Customers plug and unplug this connector by hand, often by tugging the cable. Give it a grip that protects the cable where it enters.

Datum: the plug's mating face, y toward the cable. The plug is 26.4 × 9.6 mm and 23.9 mm long. At its rear end, 1.3 mm long lugs stand out 0.8 mm at the sides and 1.2 mm above and below. Underneath, a rail 1 mm wide and 0.65 mm high runs along each side edge from y 13 to the rear end. The first 15 mm must stay bare for the socket and its latch. Behind the plug sits a finished TPU block round the wires, 25.6 × 7.8 × 24 mm, and from it comes a 6.2 mm cable.

Allow a 50 N pull and repeated bending at the exit. Keep the whole thing within 36 × 18 mm and end before y 75. 40,000 a year.

The grip is moulded over plug, block and cable in one shot, so it needs no screws or clips. TPU bonds to the TPU block and flexes with the cable. It starts at y 17 and closes round the plug's rear lugs, which lock it against pull.

The body is about 31 mm wide, 14.2 mm high and 34 mm long. That gives about 2.3 mm of wall round most of the plug and at least 0.8 mm over the lugs. It runs 3.1 mm past the block, so the block is fully enclosed.

A tapered tail, 14 mm long, spreads the bend where the cable leaves. Three pairs of 1.4 mm slots, cut from above and below, make it softer than a solid cone.

Four ribs, 0.6 mm high and 24 mm long, run across the top, so fingers pull on the body and not on the cable. In front of them is a shallow panel, and there are two small pin marks. The whole ends at y 65.

CAD program (build123d, mm):

```python
"""Backshell. Origin in its mouth. It is moulded over the plug's rear lugs and the cable."""

from build123d import *

PLASTIC_DRAFT = 1
SIGNAL_D = 6.2
CONTACT_PITCH, PLUG_WALL, PLUG_L, PLUG_H = 4.2, 0.6, 23.9, 9.6  # Mini-Fit Jr 5559 plug housing, 4.2 pitch
PLUG_LUG_H, PLUG_LUG_OUT, PLUG_LUG_T, PLUG_RAIL_Y, PLUG_RAIL_H = 1.2, 0.8, 1.3, 13, 0.65
SHELL_Y, SHELL_L, SHELL_WALL, TAIL_L = 17, 34, 2.3, 14
INNER_W, INNER_H, INNER_L, FAN_L = 25.6, 7.8, 24, 13  # first shot round the fan of cores and the jacket's end


def plug_width(columns):
    return columns * CONTACT_PITCH + 2 * PLUG_WALL


def plug_outside(columns):
    width = plug_width(columns)
    with BuildPart() as housing:
        with BuildSketch(Plane.XZ):
            Rectangle(width, PLUG_H)
            chamfer(vertices().group_by(Axis.Y)[0], 0.6)
        extrude(amount=-PLUG_L)
        # ramp for the mating latch, rear lugs and rails
        with BuildSketch(Plane.YZ):
            with Locations((0.3, PLUG_H / 2)):
                Polygon((0, 0), (4.2, 0), (4.2, 1.4), (2.4, 1.4), align=None)
        extrude(amount=1.7, both=True)
        for side in (1, -1):
            with Locations((side * (width / 2 + PLUG_LUG_OUT - 0.6), PLUG_L - PLUG_LUG_T / 2, 0)):
                Box(1.2, PLUG_LUG_T, PLUG_H)
            with Locations([(side * (width / 2 + PLUG_LUG_OUT - 1.3), PLUG_L - PLUG_LUG_T / 2, z * (PLUG_H + PLUG_LUG_H - 0.6) / 2) for z in (1, -1)]):
                Box(2.6, PLUG_LUG_T, PLUG_LUG_H + 0.6)
            with Locations((side * (width / 2 - 0.5), (PLUG_RAIL_Y + PLUG_L) / 2, -PLUG_H / 2)):
                Box(1, PLUG_L - PLUG_RAIL_Y, 2 * PLUG_RAIL_H)
    return housing.part


def cable_end():
    """The taped fan of cores behind the encoder plug, and the jacket, which both shots are moulded round; origin in the plug's rear face."""
    with BuildPart() as end:
        with BuildSketch(Plane.XZ):
            SlotOverall(plug_width(6) - 2.4, SIGNAL_D - 0.2)
        with BuildSketch(Plane.XZ.offset(-FAN_L)):
            SlotOverall(SIGNAL_D - 0.2, SIGNAL_D - 1.2)
        loft()
        with BuildSketch(Plane.XZ.offset(-FAN_L)):
            Circle(SIGNAL_D / 2)
        extrude(amount=-SHELL_L - TAIL_L)
    return end.part


def inner_outside():
    with BuildPart() as block:
        with BuildSketch():
            Rectangle(INNER_W, INNER_L, align=(Align.CENTER, Align.MIN))
            fillet(vertices().group_by(Axis.Y)[-1], 2)
        extrude(amount=INNER_H / 2, both=True)
    return block.part


def backshell_insert():
    """Plug, first shot and cable as they lie in the backshell's mould."""
    with BuildPart() as insert:
        with Locations((0, -SHELL_Y)):
            add(plug_outside(6))
        with Locations((0, PLUG_L - SHELL_Y)):
            add(inner_outside())
            add(cable_end())
    return insert.part


width, height, top = plug_width(6) + 2 * SHELL_WALL, PLUG_H + 2 * SHELL_WALL, PLUG_H / 2 + SHELL_WALL
with BuildPart() as shell:
    with BuildSketch():
        Rectangle(width + 0.2, SHELL_L, align=(Align.CENTER, Align.MIN))
        fillet(vertices(), 1.2)
    extrude(amount=top, both=True, taper=PLASTIC_DRAFT)
    fillet([e for f in faces().filter_by(Axis.Z) for e in f.edges()], 0.8)
    # slotted strain relief
    with BuildSketch(Plane.XZ.offset(1 - SHELL_L)):
        Circle(5.9)
    extrude(amount=-TAIL_L - 1, taper=4)
    with BuildSketch(Plane.XY.offset(1.2)) as slots:
        with Locations([(0, SHELL_L + TAIL_L - 2.2 - 3.4 * k) for k in range(3)]):
            Rectangle(12, 1.4)
    extrude(amount=5, taper=-2, mode=Mode.SUBTRACT)
    extrude(mirror(slots.sketch, Plane.XY, mode=Mode.PRIVATE), 5, dir=(0, 0, -1), taper=-2, mode=Mode.SUBTRACT)
    add(backshell_insert(), mode=Mode.SUBTRACT)
    # grip ribs, pin marks and panel
    with BuildSketch(Plane.XY.offset(top)):
        with Locations([(0, SHELL_L - 3.6 - 3.9 * k) for k in range(4)]):
            SlotOverall(24, 1.6)
    extrude(amount=0.6, taper=15)
    with BuildSketch(Plane.XY.offset(top)):
        with Locations((0, 9)):
            RectangleRounded(24, 9, 1)
    extrude(amount=-0.3, mode=Mode.SUBTRACT)
    with Locations([(x, SHELL_L - 9.45, top) for x in (8.4, -8.4)]):
        Hole(0.7, 0.8)

result = shell.part
```
